To wake a plush toy, a child strokes its forehead, and a copper foil behind the fur senses the hand. The foil is self-adhesive, 16 x 40 mm and 0.05 mm thick, and needs a backing that can be tacked to the fur's knit with needle and thread. No stitch may pierce the foil.

Along the foil's length the inside of the forehead curves to a radius of 57.2 mm. The fur in front is about 3 mm thick, and every further millimetre weakens the signal. Behind lies soft fibre filling. The toy is squeezed and hand washed. Plan for 20,000 a year.

Polyester felt holds a stitch anywhere, doesn't fray when cut, and bends to the forehead without a crease. I make it 20 x 44 mm, which leaves a 2 mm border round the foil for the tacking stitches.

It is 1 mm thick. The felt lies between fur and foil, so its thickness adds straight to the sensing distance, which comes to 4 mm in all.

A plain rectangle is enough, cut flat on a steel-rule die. Laid against the 57.2 mm curve, its 44 mm length wraps about 44 degrees. The foil is stuck to the inner face, where the fur's knit can't rub it.

The model, in build123d:

```python
"""Touch felt."""

import math
from build123d import *

TOUCH_R = 57.2
TOUCH_FELT = (20, 44, 1)


def curved_sheet(width, length, thickness, under=0.0):
    """A layer of the touch pad, so far under the pad's top, which is z = 0."""
    radius = TOUCH_R - under - thickness
    arc = math.degrees(length / (radius + thickness / 2))
    with BuildPart() as sheet:
        with BuildSketch(Plane(Pos(0, 0, -TOUCH_R) * Rot(-arc / 2, 0, 0) * Plane.XZ.location)), Locations((0, radius)):
            Rectangle(width, thickness, align=(Align.CENTER, Align.MIN))
        revolve(axis=Axis((0, 0, -TOUCH_R), (1, 0, 0)), revolution_arc=arc)
    return sheet.part


result = curved_sheet(*TOUCH_FELT)
```
